- The lid over a servo's gears, by which the servo also hangs on its bracket.
- Datum: case centre at the base, x along, z up, in mm.
- Bracket: face at z 26.5, four 4 mm screws on 49×10.2, 60 long at most.
- Case below: 40.1×20.2 at z 26.5, with a spigot 0.9 high set 1.03 in. Four 1.7 screws at 35×15.1 rise to z 32.
- Output axis x 10.3: wheel radius 8.6, z 28.5–32.3. An 8.5×3 bush round the 6 mm shaft seats from z 36.7 and pushes sideways with 133 N. A tab on the wheel, 2.4 wide, reaching radius 7 and z 36.2, must stop at ±95° from +x under 63 N.
- Steel pins, 1.5: x −0.7 up to z 38.5; x −9.7 up to z 37.1. Their spacing scatters by 0.11. Gears on them end at z 35.95; the middle one has radius 7.3.
- An arm turns above z 41.8.
- Dusty air; 200,000 a year.

ABS, moulded with a straight pull along the shaft: hood, tabs and bearing seat come from one tool.

The top face lies at z 38, yet the middle pin reaches 38.5 and the bush 39.7. A teardrop boss, 3 mm high, covers both and stays below the arm. The bush seat is 8.47 mm, a 0.03 mm press.

The middle pin's socket is round. The end pin's is a slot, 1.52 × 1.72 mm, long along the case: it holds the pin sideways and takes up the scatter in spacing.

Two cored blocks hang from the roof down to z 34.2, so the tab meets them over 2 mm of height. At 63 N over 2.2 × 2 mm the pressure is 14 MPa.

The output wheel needs more room than the plain wall leaves, so the inside is eased round it and the end wall drops to 0.9 mm there. Tabs are 2.5 mm thick, with 4.4 mm holes slotted to the ends and a radius at each root. The screws reach 5.5 mm into the posts.

The part in build123d (millimetres):

```python
"""Top cover."""

from math import asin, degrees, radians, tan
from build123d import *

CASE_L, CASE_W, CASE_H = 40.4, 20.5, 38  # length and width at the lower seam
LOW_SEAM, HIGH_SEAM, SHAFT_TO_END = 8, 26.5, 9.9
WALL = 1.3
DRAFT, INNER_DRAFT = 0.5, 1
CORNER_R = 1.5
EDGE_R = 0.7
LIP_H = 0.9
SKIRT = 1
LEAD_IN, ROOT_R, NOOK_R = 0.3, 0.4, 0.6  # chamfers, and inside radii at floors and in corners
FIT, SLIP, SNUG = 0.05, 0.1, 0.02  # play on the diameter: in bought units, between mouldings, and on steel pilots
ROOF, REBATE_H = CASE_H - WALL, LIP_H + 2 * SLIP
TAB_SPAN, TAB_T, TAB_R, TAB_EDGE_R = 54.5, 2.5, 1.8, 0.2
MOUNT_X, MOUNT_Y, MOUNT_D, MOUNT_SLOT = 49, 10.2, 4.4, 1.3
SCREW_X, SCREW_Y = 35, 15.1
SCREW_CLEAR, SCREW_PILOT, PILOT_DEPTH = 1.9, 1.35, 9.5
POST_R = 2.1
STAGE_3 = (0.4, 10, 35, 25, 0.25)
STAGE_4 = (0.5, 11, 33, 25, 0.3)


def centres(stage):
    return stage[0] * (stage[1] + stage[2]) / 2


OUTPUT_X = CASE_L / 2 - SHAFT_TO_END
MIDDLE_X = OUTPUT_X - centres(STAGE_4)
END_X = MIDDLE_X - centres(STAGE_3)
TRAVEL, OVERRUN = 90, 5  # degrees each way by pulses, and on to the stops
GEAR_1_Z = 24.1
FACE_1, FACE_2, FACE_3, FACE_4 = 1.2, 2.3, 3.2, 3.8
END_FLOAT, FACE_GAP = 0.2, 0.45  # the hubs stop each gear 0.25 before its wheel meets the next
GEAR_2_Z = GEAR_1_Z + FACE_1 + FACE_GAP
OUTPUT_Z = GEAR_2_Z + FACE_2 + FACE_GAP
GEAR_TOP = OUTPUT_Z + FACE_4 + FACE_GAP + FACE_3
PIN_D, MIDDLE_PIN_L, END_PIN_L, MIDDLE_PIN_Z, END_PIN_Z = 1.5, 16, 10, 22.5, 27.1
PIN_SOCKET_D = PIN_D + SNUG
PIN_BOSS_R = 1.8
PIN_LEAD = 0.2
PIN_FLOAT = 0.2
SOCKET_SLOT = 0.2  # the end pin's socket is so much longer along the case, for the scatter of the pins' distance
GEAR_ROOM = 0.2  # round the tips of a wheel
BUSH_D = 8.5
BUSH_H = 3
BUSH_PRESS = 0.03
COVER_SEAT_D = BUSH_D - BUSH_PRESS
STOP_W = 2.4
LEDGE_IN, LEDGE_L, LEDGE_W, LEDGE_T, LEDGE_Z = 4.8, 4.6, 5.2, 2.2, 34.2
BOSS_R, LOBE_R, LOBE_X, BOSS_H, BOSS_DRAFT, BOSS_EDGE_R = 5.6, 3.1, 0.7, 3, 3, 0.5
RING_D, RING_H, RING_EDGE_R = 9.4, 0.4, 0.3  # raised ring round the shaft
SHAFT_HOLE_D, HOLLOW_X, HOLLOW_L, HOLLOW_W = 6.6, 3.2, 3.4, 4.4
UP = (Align.CENTER, Align.CENTER, Align.MIN)


def level(z):
    return Plane.XY.offset(z)


def rims(part, z):
    """The edges that lie in the level z."""
    return part.edges().filter_by(lambda e: all(abs((e @ t).Z - z) < 1e-4 for t in (0, 0.4, 1)))


def rings(part, z, *diameters):
    """The circles of these diameters in the level z."""
    return rims(part, z).filter_by(GeomType.CIRCLE).filter_by(lambda e: any(abs(2 * e.radius - d) < 0.02 for d in diameters))


def lean(height):
    """What the draft takes off a wall of that height."""
    return height * tan(radians(DRAFT))


def drafted(sketch, amount, angle=DRAFT, end_r=0):
    """The sketch drawn up or down along Z, its walls leaning inward by the draft and its far end rounded by end_r."""
    start = Plane(sketch.faces()[0].center(), z_dir=(0, 0, amount))
    prisms = [Solid.extrude(face, (0, 0, amount)) for face in sketch.faces()]
    prisms = [prism.draft([f for f in prism.faces() if abs(f.normal_at().Z) < 0.5], start, angle) for prism in prisms]
    return [prism.fillet(end_r, rims(prism, start.origin.Z + amount)) if end_r else prism for prism in prisms]


def case_size(z, inset=0):
    """Length and width of the case, which is drafted both ways from the lower seam."""
    back = inset + lean(abs(z - LOW_SEAM))
    return CASE_L - 2 * back, CASE_W - 2 * back


def case_outline(z, inset=0):
    with BuildSketch(level(z)) as outline:
        RectangleRounded(*case_size(z, inset), CORNER_R - inset)
    return outline.sketch


def room_outline(z, wall=WALL, post=POST_R, nook=NOOK_R):
    """The inside of the case, between its four corner posts."""
    with BuildSketch(level(z)) as room:
        Rectangle(*case_size(z, wall))
        with GridLocations(SCREW_X + 2 * post, SCREW_Y + 2 * post, 2, 2):
            RectangleRounded(4 * post, 4 * post, post, mode=Mode.SUBTRACT)
        fillet(room.vertices().filter_by(lambda v: abs(v.X) > SCREW_X / 2 + FIT or abs(v.Y) > SCREW_Y / 2 + FIT), nook)
    return room.sketch


def boss_outline(z):
    """The teardrop round the output shaft and over the middle pin."""
    splay = degrees(asin((BOSS_R - LOBE_R) / (OUTPUT_X - LOBE_X)))
    with BuildSketch(level(z)) as teardrop:
        with BuildLine():
            big = CenterArc((OUTPUT_X, 0), BOSS_R, -90 - splay, 180 + 2 * splay)
            small = CenterArc((LOBE_X, 0), LOBE_R, 90 + splay, 180 - 2 * splay)
            Line(big @ 1, small @ 0)
            Line(small @ 1, big @ 0)
        make_face()
    return teardrop.sketch


def wheel_tip(stage):
    return stage[0] * (stage[2] / 2 + 1 - stage[4])


boss_top = CASE_H + BOSS_H
with BuildPart() as cover:
    # Tabs with four slotted holes
    with BuildSketch(level(HIGH_SEAM)):
        RectangleRounded(TAB_SPAN, case_size(HIGH_SEAM)[1], TAB_R)
    extrude(amount=TAB_T, taper=DRAFT)
    with BuildSketch(level(HIGH_SEAM)):
        with GridLocations(MOUNT_X, MOUNT_Y, 2, 2):
            Circle(MOUNT_D / 2)
        with GridLocations(TAB_SPAN, MOUNT_Y, 2, 2):
            Rectangle(MOUNT_D, MOUNT_SLOT)
    extrude(amount=TAB_T, mode=Mode.SUBTRACT)
    upright = cover.edges().filter_by(lambda e: abs(e.center().Z - HIGH_SEAM - TAB_T / 2) < FIT)
    fillet(upright.filter_by(lambda e: abs(abs(abs(e.center().Y) - MOUNT_Y / 2) - MOUNT_SLOT / 2) < FIT), 1.5 * TAB_EDGE_R)
    fillet(rims(cover, HIGH_SEAM + TAB_T), TAB_EDGE_R)
    # Hood and teardrop boss
    add(drafted(case_outline(HIGH_SEAM), CASE_H - HIGH_SEAM))
    fillet(rims(cover, CASE_H), EDGE_R)
    add(drafted(boss_outline(CASE_H), BOSS_H, BOSS_DRAFT))
    fillet(rims(cover, boss_top), BOSS_EDGE_R)
    fillet(cover.faces().filter_by(Plane.XY).sort_by(Axis.Z)[-2].inner_wires()[0].edges(), BOSS_EDGE_R)
    with Locations((OUTPUT_X, 0, boss_top)):
        Cylinder(RING_D / 2, RING_H, align=UP)
    fillet(rims(cover, boss_top + RING_H), RING_EDGE_R)
    # Radius at the root of each tab
    with BuildSketch(Plane.XZ):
        with Locations((case_size(HIGH_SEAM + TAB_T)[0] / 2 - FIT, HIGH_SEAM + TAB_T)):
            Rectangle(ROOT_R + FIT, ROOT_R, align=Align.MIN)
            with Locations((ROOT_R + FIT + 0.01, ROOT_R + 0.01)):
                Circle(ROOT_R, mode=Mode.SUBTRACT)
        mirror(about=Plane.YZ)
    extrude(amount=CASE_W / 2 - CORNER_R - ROOT_R, both=True)
    # Gear room, eased for the output gear, and the rebate
    add(drafted(room_outline(HIGH_SEAM), ROOF - HIGH_SEAM, end_r=ROOT_R), mode=Mode.SUBTRACT)
    with BuildSketch(level(HIGH_SEAM)):
        with Locations((OUTPUT_X, 0)):
            Circle(wheel_tip(STAGE_4) + GEAR_ROOM)
    extrude(amount=OUTPUT_Z + FACE_4 + END_FLOAT + FACE_GAP - HIGH_SEAM, taper=DRAFT, mode=Mode.SUBTRACT)
    add(drafted(room_outline(HIGH_SEAM, SKIRT), REBATE_H), mode=Mode.SUBTRACT)
    # Two ledges that end the travel, each a cored block on the roof and the side wall
    with BuildSketch(level(ROOF), mode=Mode.PRIVATE) as ledges:
        with Locations(Pos(OUTPUT_X, 0) * Rot(Z=TRAVEL + OVERRUN) * Pos(LEDGE_IN, STOP_W / 2)):
            Rectangle(LEDGE_L, LEDGE_W, align=Align.MIN)
            with Locations((LEDGE_T, LEDGE_T)):
                Rectangle(LEDGE_L, LEDGE_W - LEDGE_T - WALL, align=Align.MIN, mode=Mode.SUBTRACT)
        with Locations((MIDDLE_X, 0)):
            Circle(wheel_tip(STAGE_3) + 2 * GEAR_ROOM, mode=Mode.SUBTRACT)
        mirror(about=Plane.XZ)
    add(drafted(ledges.sketch, LEDGE_Z - ROOF))
    # Sockets for the two pins: the middle one is round and reaches up into the lobe, the end one is a slot in a boss cut back for the third gear
    socket_z = GEAR_TOP + END_FLOAT
    with BuildSketch(level(socket_z)):
        with Locations((END_X, 0)):
            Circle(PIN_BOSS_R)
        with Locations((MIDDLE_X, 0)):
            Circle(wheel_tip(STAGE_3) + GEAR_ROOM, mode=Mode.SUBTRACT)
            Circle(PIN_BOSS_R)
    extrude(amount=ROOF - socket_z)
    with Locations((MIDDLE_X, 0, socket_z)):
        Cylinder(PIN_SOCKET_D / 2, MIDDLE_PIN_Z + MIDDLE_PIN_L + PIN_FLOAT - socket_z, align=UP, mode=Mode.SUBTRACT)
    with BuildSketch(level(socket_z)):
        with Locations((END_X, 0)):
            SlotCenterToCenter(SOCKET_SLOT, PIN_SOCKET_D)
    extrude(amount=END_PIN_Z + END_PIN_L + PIN_FLOAT - socket_z, mode=Mode.SUBTRACT)
    # The lobe is cored out; seat of the upper bush and hole for the shaft
    with BuildSketch(level(ROOF), mode=Mode.PRIVATE) as hollow:
        with Locations((HOLLOW_X, 0)):
            RectangleRounded(HOLLOW_L, HOLLOW_W, EDGE_R)
    add(drafted(hollow.sketch, BOSS_H, INNER_DRAFT, ROOT_R), mode=Mode.SUBTRACT)
    with Locations((OUTPUT_X, 0, ROOF)):
        Cylinder(COVER_SEAT_D / 2, BUSH_H, align=UP, mode=Mode.SUBTRACT)
        Cylinder(SHAFT_HOLE_D / 2, boss_top + RING_H - ROOF, align=UP, mode=Mode.SUBTRACT)
    # Pilot holes of the case screws
    mouth = SCREW_PILOT + lean(PILOT_DEPTH)
    with Locations((0, 0, HIGH_SEAM)), GridLocations(SCREW_X, SCREW_Y, 2, 2):
        Cone(mouth / 2, mouth / 2 - lean(PILOT_DEPTH), PILOT_DEPTH, align=UP, mode=Mode.SUBTRACT)
        Cone(SCREW_CLEAR / 2, SCREW_CLEAR / 2 - 2 * LEAD_IN, 2 * LEAD_IN, align=UP, mode=Mode.SUBTRACT)
    chamfer(rings(cover, ROOF, COVER_SEAT_D), LEAD_IN)
    chamfer(rings(cover, socket_z, PIN_SOCKET_D), PIN_LEAD)

result = cover.part
```
